People near a robot need a warning sign on its moving lower arm. The sign goes on the arm's painted aluminium front. Measured up from the shoulder axis, this front is straight from 245 to 460 mm. It is 80 mm wide with rounded edges, and flat across roughly the middle 40 mm.

The text and symbol need at least 85 × 160 mm. The sign may stand past the arm's inner edge by up to 25 mm, but not past the outer one, where a cable cover sits. It meets release emulsion, wiping and air up to 45 °C, and swings at 225°/s. The yearly need is 2,000.

The sign is wider than the arm, so it has to hold its shape where nothing backs it. A thin film would curl there; a sheet of red ABS, 2 mm thick, stays flat.

It measures 98 × 180 mm, with corners of 2 mm radius. It begins 1 mm inside the arm's outer edge and stands 19 mm past the inner one. At about 37 g it pulls on its bond with a fraction of a newton as the arm swings. Adhesive on the flat middle strip therefore holds it, and the casting needs no holes.

The outline is a plain rectangle, so a steel-rule die cuts it from sheet.

The model, in CadQuery:

```python
"""Warning plate, its bonded back on z = 0. y runs up from the shoulder axis; x runs across the arm, whose outer edge lies at x = -202 and whose inner edge at x = -122."""

import cadquery as cq

THICKNESS = 2
CORNER = 2
X = (-201, -103)
Y = (274, 454)

result = (
    cq.Workplane("XY", origin=((X[0] + X[1]) / 2, (Y[0] + Y[1]) / 2, 0))
    .rect(X[1] - X[0], Y[1] - Y[0])
    .extrude(THICKNESS)
    .edges("|Z")
    .fillet(CORNER)
)
```
